- Fills the gap in a power strip's front between the cord-end cap and the first outlet's frame, over the wiring. 10,000 a year.
- Datum: front face. The neighbours' end faces stand 15.0 apart.
- That space is not constant: the row of polyamide frames beside it grows by about 1 mm with moisture and warmth. The blank may neither rattle nor pass that force on to the cap.
- Channel: mouth 39.4 between lips 1.3 thick, 41.8 inside. Ledges lie 3.9 behind the face; between each and the wall is a trough, 1.8 wide and 1.7 deep. The blank should stop the walls from spreading, as there is no frame here.
- A cord anchorage starts 7.2 behind the face.
- Flame-retardant; slides in from the channel's end.

A rigid filler would turn the row's growth into a push on the cap, so the blank is deliberately short: 13.8 in a space of 15.0, 0.6 free at each end.

Four V-shaped crush ribs bridge the gaps. Their crests stand 0.1 past the nominal space on each side, so they start tight. They are only 0.5 high and flatten as the row grows, up to 1.2 in all.

The section suits the channel: a face 39 wide, rails 41.4 wide under the lips, and legs 1.4 wide in the troughs that tie the walls. The legs end 5.3 behind the face, clear of the cord anchorage.

It is moulded in PA6-GF30 V0 between two halves, without slides. Coring from behind leaves the front 2 thick, so that it doesn't sink.

The part in CadQuery (millimetres):

```python
"""Blank."""

import cadquery as cq

DRAFT = 0.5
CRUSH_R = 0.7
CRUSH = 0.1
BLANK_L = 15
FACE_W = 39
FACE_T, RAIL_W, RAIL_T = 3.8, 41.4, 2.3  # the front's thickness, and its rails under the lips
HOOK_W, HOOK_H = 1.4, 1.5  # legs of frames and blank in the troughs, which tie the profile's walls together
SEAM, BLANK_GAP = 0.4, 0.6  # the frames butt; the blank stands off its neighbours, so that the row has room to scatter and swell
BLANK_RIB_H = 0.5  # its crush ribs are low, and give way before the caps do
RIB_T = 2


def front(depth):
    """The workplane that lies this deep behind a piece's front face."""
    return cq.Workplane("XY", origin=(0, 0, -depth))


def face_plate(length):
    """A length of the front, with the rails that run under the profile's lips."""
    plate = (
        front(FACE_T - RAIL_T)
        .rect(FACE_W, length)
        .extrude(FACE_T - RAIL_T - SEAM, taper=DRAFT)
        .faces(">Z")
        .wires()
        .toPending()
        .extrude(SEAM, taper=45)
    )
    rails = (
        front(FACE_T - RAIL_T)
        .workplane(invert=True)
        .placeSketch(cq.Sketch().rect(RAIL_W, length).vertices().chamfer(SEAM))  # leads into the profile
        .extrude(RAIL_T + HOOK_H, taper=DRAFT)
    )
    trough = (
        front(FACE_T + HOOK_H)
        .rect(RAIL_W - 2 * HOOK_W, 2 * length)
        .extrude(HOOK_H, taper=DRAFT)
    )
    return plate.union(rails).cut(trough)


# crush ribs keep the row tight
rib_x = (FACE_W - RIB_T) / 2
rib_y = BLANK_L / 2 + CRUSH - CRUSH_R
ribs = (
    cq.Workplane(cq.Plane(origin=(0, 0, RAIL_T - FACE_T), xDir=(0, 1, 0), normal=(0, 0, 1)))
    .pushPoints([(rib_y, -rib_x), (rib_y, rib_x)])
    .polygon(3, 2 * CRUSH_R)
    .extrude(-BLANK_RIB_H)
)

# cored from behind
core = (
    front(FACE_T)
    .placeSketch(cq.Sketch().rect(FACE_W - 2 * RIB_T, BLANK_L - 2 * RIB_T).vertices().fillet(1))
    .extrude(FACE_T - RIB_T, taper=DRAFT)
)

result = (
    face_plate(BLANK_L - 2 * BLANK_GAP)
    .union(ribs)
    .union(ribs.mirror("XZ"))
    .cut(core)
)
```
